- A door over the mains and motor terminals of a drive. It opens by hand, by at least 100°, and stays shut by itself.
- Datum: the case's lower left front corner; x right, y back, z up.
- Opening: x 0 to 26.8 mm, z 0 to 136 mm. To its right a channel, floor at y = 8, runs on to x = 31.
- Two fixed upright axles, 2 mm across, at x = 24.5, y = 4.2, centred at z = 27.5 and 113.5, each free over 3.3 mm.
- Webs on the left rim support the door at y = 1.6. One has a slot for a catch: y 3.6 to 6.2, z 88.8 to 96.2, inner face at x = 2.2. Between the webs the rim lies at y = 8, and slots for the wires cut it down to y = 17.5. They leave the slotted web on a tooth of the case's wall, 14 mm wide and 2.2 mm thick, which springs.
- The terminals' barriers reach forward to y = 9.5.
- Live parts behind, air at 45 °C. 6,000 a year.

The door must snap on, swing and latch without a loose part, so hinges and catch are moulded with it, in the flame-retardant PC-ABS that live parts call for.

The plate is 1.6 mm thick, which brings it flush with the case when it lies on the webs. It is 26.3 mm wide and 135.4 mm high, so it moves freely in its opening.

Two knuckles, 3 mm thick, reach back to the axles and out into the channel. Each is a fork with a 2.2 mm seat and a 1.8 mm neck. Pushed from the front, it springs 0.1 mm a side over the 2 mm axle and then turns freely.

The catch is a tongue, 1.2 mm thick and 7 mm wide. Its hook reaches 0.5 mm into the slot, and the hook's sloping back draws the door against the webs. A slide in the mould forms it. The tongue is too short to bend by 0.5 mm, so the tooth under the slotted web springs instead: over its 14 mm of length it is strained by 1.5 × 2.2 × 0.5 / 14² = 0.8%, which PC-ABS bears time and again. A fingertip pulls the door open by its left edge, behind which the rim leaves 6.4 mm free. The catch holds the door only when it is shut; open, it swings freely.

The model, in FreeCAD:

```python
"""Terminal cover."""

import math
import FreeCAD as App
import Part
from FreeCAD import Vector

WALL = 2.2
FRONT_D = 20
DRAFT = 0.5
BARB = 0.6
BAY_H = 136
DOOR_W = 26.5
DOOR_T = 1.6
DOOR_PIVOT = (24.5, 4.2)
DOOR_HINGES = (27.5, 113.5)
KNUCKLE_OUT = 3.2
AXLE_D = 2
FORK_T = 3
TERMINAL_Z = 76
TERMINAL_POLES = 10
TERMINAL_PITCH = 11
POLES_AT = [TERMINAL_PITCH * ((TERMINAL_POLES - 1) / 2 - k) for k in range(TERMINAL_POLES)]  # L1 L2 L3 B3 B2 B1 U V W N, from the top
LINKED = (3, 4)  # the poles B3 and B2


def slope(degrees):
    return math.tan(math.radians(degrees))


def span(x0, x1, z0, z1, y):
    """A rectangle between two pairs of sizes, on the plane across y."""
    return Part.makePolygon([Vector(x0, y, z0), Vector(x1, y, z0), Vector(x1, y, z1), Vector(x0, y, z1), Vector(x0, y, z0)])


def prism(points, z0, z1):
    """A polygon in x and y, extruded from z0 to z1."""
    corners = [Vector(px, py, z0) for px, py in points]
    return Part.Face(Part.makePolygon(corners + corners[:1])).extrude(Vector(0, 0, z1 - z0))


CATCH_Z, CATCH_W, CATCH_Y = TERMINAL_Z + POLES_AT[LINKED[0]], 7, (3.6, 6.2)  # beside B3, which takes no wire
SKIN = FRONT_D * slope(DRAFT)


def fork(centre, way):
    """The bearing that snaps over an axle, open along way."""
    bore = Part.makeCylinder(AXLE_D / 2 + 0.1, FORK_T, Vector(0, 0, -FORK_T / 2))
    mouth = prism([(0, -0.9), (1.2, -0.9), (6, -1.6), (6, 1.6), (1.2, 0.9), (0, 0.9)], -FORK_T / 2, FORK_T / 2)
    shape = bore.fuse(mouth)
    shape.Placement = App.Placement(centre, App.Rotation(Vector(0, 0, 1), way))
    return shape


x, y = DOOR_PIVOT
cover = Part.makeBox(DOOR_W - SKIN, DOOR_T, BAY_H - 0.4 - SKIN, Vector(SKIN, 0, SKIN))
cover = cover.makeChamfer(0.4, [e for e in cover.Edges if abs(e.CenterOfMass.y) < 1e-6])

for z in DOOR_HINGES:  # the knuckles stand out into the channel
    sections = []
    for at, back, lean in ((DOOR_T, 3.4, 0), (y + 2.2, 2.6, 0.08)):
        sections.append(span(x - back, x + KNUCKLE_OUT - lean, z - FORK_T / 2 + lean, z + FORK_T / 2 - lean, at))
    knuckle = Part.makeLoft(sections, True)
    cover = cover.fuse(knuckle.cut(fork(Vector(x, y, z), 90)))

inside = WALL + 0.1  # the catch, whose ramp draws the cover shut
top = CATCH_Y[1] - 0.2
lean = (top - DOOR_T) * slope(0.7)
catch = Part.makeLoft([
    span(inside, inside + 1.2, CATCH_Z - CATCH_W / 2, CATCH_Z + CATCH_W / 2, DOOR_T),
    span(inside + lean, inside + 1.2 - lean, CATCH_Z - CATCH_W / 2 + lean, CATCH_Z + CATCH_W / 2 - lean, top),
], True)
ramp = prism(
    [(inside + 0.1, CATCH_Y[0] - 0.5), (inside - BARB, CATCH_Y[0] + 0.2), (inside - BARB, CATCH_Y[0] + 0.9), (inside + 0.1, CATCH_Y[1] - 0.2)],
    CATCH_Z - CATCH_W / 2 + 0.2,
    CATCH_Z + CATCH_W / 2 - 0.2,
)
cover = cover.fuse(catch).fuse(ramp).removeSplitter()

result = cover
Part.show(result)
```
